- Closes one neck of a flask and lets a gas tube slide through it to any depth.
- Below: a 24/40 socket (24 mm at the mouth, 1:10, 40 mm deep). The mouth is the datum. A spring clip may hold the joint.
- Above: a 13-425 screw cap (13 mm thread, 2.12 mm pitch, 6.8 mm deep) with an inner cone. It presses an O-ring, 6.3 mm bore and 2.4 mm cord, against this part's top rim and the tube.
- Tube: 6.5 mm diameter, 265 mm long. It must reach 176 mm below the datum and still take a hose above the cap, so the rim stays within 50 mm of the datum.
- Loads: 0.2 N m from the cap; 1.5 N sideways at the tube's top, 143 mm up; vacuum and 100 mbar.
- Solvent vapour, 0 to 110 °C.

Vapour, heat and a ground joint settle on borosilicate glass 3.3. The shape is tooled hot from 20 mm tube on a mandrel, so the shoulder and the neck above it are rounded, and the coarse 13-425 thread is one that hot glass can take.

The cone is ground to 24/40 after annealing. Above it the glass steps in to the 20 mm shank, and a clip grips on that step.

The rim stands 36 mm up, well inside the limit, with a 6.5 mm thread just below it. The bore is 8 mm, so the tube has 0.75 mm all round. The rim is flat, with its inner edge rounded to 0.5 mm so that it doesn't cut the O-ring.

The weakest section is the neck below the thread, 11 mm outside with a 1.5 mm wall. The side pull gives 1.5 × 118/94 = 1.9 MPa there, well below the 7 MPa that I allow for glass.

CAD program (CadQuery, mm):

```python
"""Inlet adapter."""

import cadquery as cq

JOINT_D, JOINT_L, JOINT_TAPER = 24, 40, 1 / 10
JOINT_R = JOINT_D / 2
TIP_R = JOINT_R - JOINT_L * JOINT_TAPER / 2
LEAD_IN = 0.5
SHANK_R, WALL = 10, 2  # the tube above the cone, and its wall
INLET_SHOULDER, INLET_NECK_Z, INLET_NECK_D, INLET_RIM = 18, 24.5, 11, 36
THREAD_D = 13
THREAD_L = 6.5
INLET_BORE, RIM_CHAMFER = 8, 0.7  # neck and cap pass tubes up to 7.5


def section(profile):
    """Half a section through corners (r, z). (r, z, R) is rounded."""
    points = [corner[:2] for corner in profile]
    sketch = cq.Sketch().polygon(points + points[:1])
    for r, z, *radius in profile:
        if radius:
            sketch = sketch.vertices(cq.NearestToPointSelector((r, z, 0))).fillet(radius[0]).reset()
    return sketch


def turned(profile):
    """The solid of a profile about the z axis."""
    return cq.Workplane("YZ").placeSketch(section(profile)).revolve(360, (0, 0, 0), (0, 1, 0))


def cone_outside():
    """NS 24/40 cone, wide at z = 0, with the shoulder that a clip grips."""
    return [(TIP_R, -JOINT_L), (JOINT_R, 0), (SHANK_R, 1.5, 2)]


CONE_INSIDE = [(SHANK_R - WALL, -JOINT_L), (JOINT_R - WALL - 0.4, -4, 6), (SHANK_R - WALL, -0.5, 3)]


def inlet_profiles():
    neck, thread, bore = INLET_NECK_D / 2, THREAD_D / 2, INLET_BORE / 2
    start = INLET_RIM - THREAD_L
    return ([(0, -JOINT_L), *cone_outside(), (SHANK_R, INLET_SHOULDER, 9), (neck, INLET_NECK_Z, 3), (neck, start - 1, 1.5), (thread, start),
             (thread, INLET_RIM - RIM_CHAMFER), (thread - RIM_CHAMFER, INLET_RIM), (0, INLET_RIM)],
            [(0, -JOINT_L), *CONE_INSIDE, (SHANK_R - WALL, INLET_SHOULDER - 0.6, 9 - WALL), (bore, INLET_NECK_Z - 0.6, 3 + WALL),
             (bore, INLET_RIM), (0, INLET_RIM)])


outside, inside = inlet_profiles()
adapter = turned(outside).cut(turned(inside))

# the bore's edge is rounded under the O-ring
result = adapter.faces(">Z").edges(cq.selectors.RadiusNthSelector(0)).fillet(LEAD_IN)
```
